Between a robot's forearm drive and its wrist frame sits a small coupling. The frame must come off again for repair and return to the same place. Measure down the arm from the drive's output face.

- Output: 42 mm in diameter, 7 mm thick, with six M3 threads and two 4 mm torque pins on a 27 mm circle. Each pin stands midway between two threads, on the line toward the wrist frame's walls.
- Fixed ring round the output: 45 mm bore, ending at 6 mm.
- Wrist frame: 34 mm wide fore and aft, with two 6 mm walls whose inner faces are 54 mm apart. Its floor lies at 17.3 mm. In each wall, at 12 mm, are two M3 screws at ±4.5 mm and two 5 mm pins at ±12.5 mm. The pins are pushed in from outside.
- Load: 37 N m of twist at the peak.
- Supply 40 a year.

Coming apart and returning to place is a matter for pins, so the four 5 mm pins set the position and the four M3 screws only clamp. The pin holes are reamed 6.5 mm deep and are blind, which calls for pins with a pulling thread. Four tight pins can't be relied on to enter holes that are finished in each piece by itself. So both pieces are made without these holes and screwed together off the drive; only then are the holes drilled 4.8 mm and reamed to 5 mm, through the frame's walls into the block. Drilling each piece beforehand wouldn't do: the reamer takes off only 0.1 mm a side, and the screws can't be relied on to line the pieces up so closely. The frame's designer is asked to leave the four holes out until then. The model shows them finished. From then on the two pieces are a pair: they are marked with one number and their way round, and are replaced together.

At 37 N m each wall takes 37 / 0.054 = 685 N, shared by two pins: under 30 MPa in shear, even where the pulling thread hollows them.

The body is milled from 6061. A neck, 42 mm in diameter and 7 mm long, clears the fixed ring. Below it a block, 42 × 53.95 mm and 10 mm thick, fills the space between the frame's walls and ends 0.3 mm above its floor. At the full 54 mm it would have no play to slide in. Its width is held to ±0.02 mm, and the frame's designer is asked to hold the 54 mm between the walls to +0.03 and −0 mm, which leaves a play of 0.03 to 0.10 mm.

The output screws enter from below. Their heads sink 7 mm into counterbores, so that nothing stands out toward the frame. That leaves 10 mm under each head, and an M3 × 16 screw reaches 6 mm into the output. A 14 mm bore runs through the middle.

The model, in CadQuery:

```python
"""Wrist adapter. Drawn from the elbow's hinge, with z up the arm: the drive's output face is at z = -90."""

import cadquery as cq

PITCH = 0.5  # M3
CLEARANCE = 3.4
COUNTERBORE = 6.2
DOWEL = (4, 8)
HEAVY_DOWEL = (5, 12)
OUTPUT_HOLES = (6, 27)  # count, circle
TWIST_Z = -90  # output face of the twist module below the hinge
HUB_BODY_D = 42
HUB_BORE = 14
ADAPTER_HALF = 27  # to the inner faces of the wrist frame's walls
ADAPTER_PLAY = 0.05  # the block is so much narrower than the space between them, to slide in
ADAPTER_Z = (-97, -107)
ADAPTER_THREAD = 7  # depth of the M3 thread


def side_holes(x, d, depth):
    """A pair of blind holes at -x and x, from the inner face of the frame's wall at -y."""
    return (
        cq.Workplane("XZ", origin=(0, -ADAPTER_HALF, sum(ADAPTER_Z) / 2))
        .pushPoints([(-x, 0), (x, 0)])
        .circle(d / 2)
        .extrude(-depth)
    )


def make_wrist_adapter():
    top, bottom = ADAPTER_Z
    half = ADAPTER_HALF - ADAPTER_PLAY / 2
    count, bolt_circle = OUTPUT_HOLES

    block = (
        cq.Workplane("XY", origin=(0, 0, bottom))
        .rect(HUB_BODY_D, 2 * half)
        .extrude(top - bottom)
        .edges("|Z")
        .fillet(4)
    )
    hub = cq.Workplane("XY", origin=(0, 0, top)).circle(HUB_BODY_D / 2).extrude(TWIST_Z - top)

    adapter = (
        block.union(hub)
        .faces(">Z")
        .workplane(origin=(0, 0, TWIST_Z))
        .hole(HUB_BORE)
        .faces("<Z")
        .workplane(origin=(0, 0, bottom))
        .polarArray(bolt_circle / 2, 0, 360, count)
        .cboreHole(CLEARANCE, COUNTERBORE, TWIST_Z - bottom - 10)
        .faces(">Z")
        .workplane(origin=(0, 0, TWIST_Z))
        .pushPoints([(0, -bolt_circle / 2), (0, bolt_circle / 2)])
        .hole(DOWEL[0])
    )

    # tapped holes; drilled two pitches deeper
    tapped = side_holes(4.5, 3, ADAPTER_THREAD).union(
        side_holes(4.5, 3 - PITCH, ADAPTER_THREAD + 2 * PITCH)
    )

    # pull dowels, flush with the frame
    # shown finished; drilled and reamed through the frame's walls, with the two pieces screwed together
    d, length = HEAVY_DOWEL
    seats = side_holes(12.5, d, length / 2 + 0.5).union(
        side_holes(12.5, d - 0.2, length / 2 + 1)
    )

    for tool in (tapped, seats):
        adapter = adapter.cut(tool).cut(tool.mirror("XZ"))
    return adapter


result = make_wrist_adapter()
```
